A quadcopter's battery and payload rest on this plate, with 41 N at rest and 120 N at full thrust. It lies on eight 6 mm posts with M3 threads, which from the aircraft's centre stand at (±15.7, -90), (±9.24, ±35.55) and (±10, 101), y to the rear. Two camera plates reach up into it at (±10.75, -89.7) with tongues 6.5 x 2.5 mm. A battery plug of 16.4 x 8.7 mm must pass through it between the middle and rear posts, beside a receiver 10 mm wide and 18 mm long that hangs underneath. We need 10,000 a year, for outdoor use in dry weather.

The longest span that must also be opened decides this plate. Between the middle and rear posts, 65.5 mm apart, the plug needs a slot, which I make 37 mm long and 9 to 10 mm wide. Two strips of 7.7 mm remain beside it. With the whole 120 N at mid-span, 2 mm of thickness gives 120 x 65.5 / 4 / 10.3 = 190 MPa. 7075-T6 carries that with a factor of about 2.6.

Between the four middle posts the plate stays closed and 27 mm wide, as a seat for the battery. It widens round the posts. A front window saves mass.

It is routed from sheet. The camera plates' slots have 0.25 mm of play and corner reliefs, so the tongues drop in when the plate is lowered.

The model, in CadQuery:

```python
"""Top plate."""

import math
import cadquery as cq

M3_CLEAR = 3.2
TOP_T = 2
CHEEK_T = 2.5
MOTOR_X, MOTOR_Y = 162.5, 138.5
ARM_ANGLE = 36
ROOT_POST_HOLE = (-184.5, 6.8)


def on_arm(x, y, sx=1, sy=1):
    """Where a point of an arm lies in the aircraft's plan."""
    c, s = math.cos(math.radians(ARM_ANGLE)), math.sin(math.radians(ARM_ANGLE))
    return sx * (MOTOR_X + x * c - y * s), sy * (MOTOR_Y + x * s + y * c)


def pair(x, y):
    return [(x, y), (-x, y)]


def four(x, y):
    return pair(x, y) + pair(x, -y)


MID_POST = on_arm(*ROOT_POST_HOLE)
FRONT_POSTS, MID_POSTS, REAR_POSTS = pair(15.7, -90), four(*MID_POST), pair(10, 101)
POSTS = FRONT_POSTS + MID_POSTS + REAR_POSTS
TOP_HALF = [(0, -91, 9), (8.5, -94, 5), (9.8, -100.3, 1), (15, -99, 4), (19.9, -92, 4), (19, -87, 3), (15, -83, 3), (15, -45, 5), (16, -41, 4), (16, -35, 4), (13.5, -31, 3),
            (13.5, 27.5, 3), (16.6, 32, 3), (16.6, 40, 3), (14, 45, 3), (11.3, 84.5, 2), (15.3, 90, 1.5), (13.4, 102.5, 3), (7.4, 107.8, 1), (4.8, 106, 1), (4.8, 99, 2), (0, 95.3, 2)]
TOP_WINDOWS_HALF = [[(0, -82, 2), (4, -78, 2), (4, -51.5, 2), (0, -47.5, 2)], [(0, 39.5, 2), (5, 44.5, 2), (4.6, 74, 2), (0, 78, 2)]]
TOP_HOLES = [(7, [(0, 88.3)]), (2.5, pair(6.7, 88.3))]
CAMERA_W = 19  # the 19 mm camera mount
TAB_L = 6.5
TAB_PLAY = 0.25
TOP_TAB_Y = -89.7
SLOT_RELIEF_R = 1.3
SLOT_RELIEF_IN = 0.9
CHEEK_X = (CAMERA_W + CHEEK_T) / 2


def mirrored(half):
    """The whole outline from its +x side."""
    return half + [(-x, y, r) for x, y, r in reversed(half) if x]


def outline(corners):
    """A closed wire with straight sides and an arc at each corner."""
    arcs = []
    for before, (x, y, radius), after in zip(corners[-1:] + corners[:-1], corners, corners[1:] + corners[:1]):
        at = cq.Vector(x, y)
        back, on = (cq.Vector(*before[:2]) - at).normalized(), (cq.Vector(*after[:2]) - at).normalized()
        half = back.getAngle(on) / 2
        middle = at + (back + on).normalized() * (radius / math.sin(half) - radius)
        start, end = at + back * (radius / math.tan(half)), at + on * (radius / math.tan(half))
        arcs.append([(p.x, p.y) for p in (start, middle, end)])
    start, middle, end = arcs[0]
    wire = cq.Workplane("XY").moveTo(*start).threePointArc(middle, end)
    for start, middle, end in arcs[1:]:
        wire = wire.lineTo(*start).threePointArc(middle, end)
    return wire.close()


def tab_slot():
    """The slot for a cheek's tab, with a relief in each corner."""
    wide, long = CHEEK_T + TAB_PLAY, TAB_L + TAB_PLAY
    return (
        cq.Sketch()
        .rect(wide, long)
        .rarray(wide - 2 * SLOT_RELIEF_IN, long - 2 * SLOT_RELIEF_IN, 2, 2)
        .circle(SLOT_RELIEF_R)
        .reset()
        .clean()
    )


slot = tab_slot()
plate = outline(mirrored(TOP_HALF)).extrude(TOP_T)
for half in TOP_WINDOWS_HALF:
    plate = plate.cut(outline(mirrored(half)).extrude(TOP_T))
for x, y in pair(CHEEK_X, TOP_TAB_Y):
    plate = plate.cut(cq.Workplane("XY", origin=(x, y, 0)).placeSketch(slot).extrude(TOP_T))
for d, places in TOP_HOLES + [(M3_CLEAR, POSTS)]:
    plate = plate.faces(">Z").workplane(origin=(0, 0, 0)).pushPoints(places).hole(d)

result = plate
```
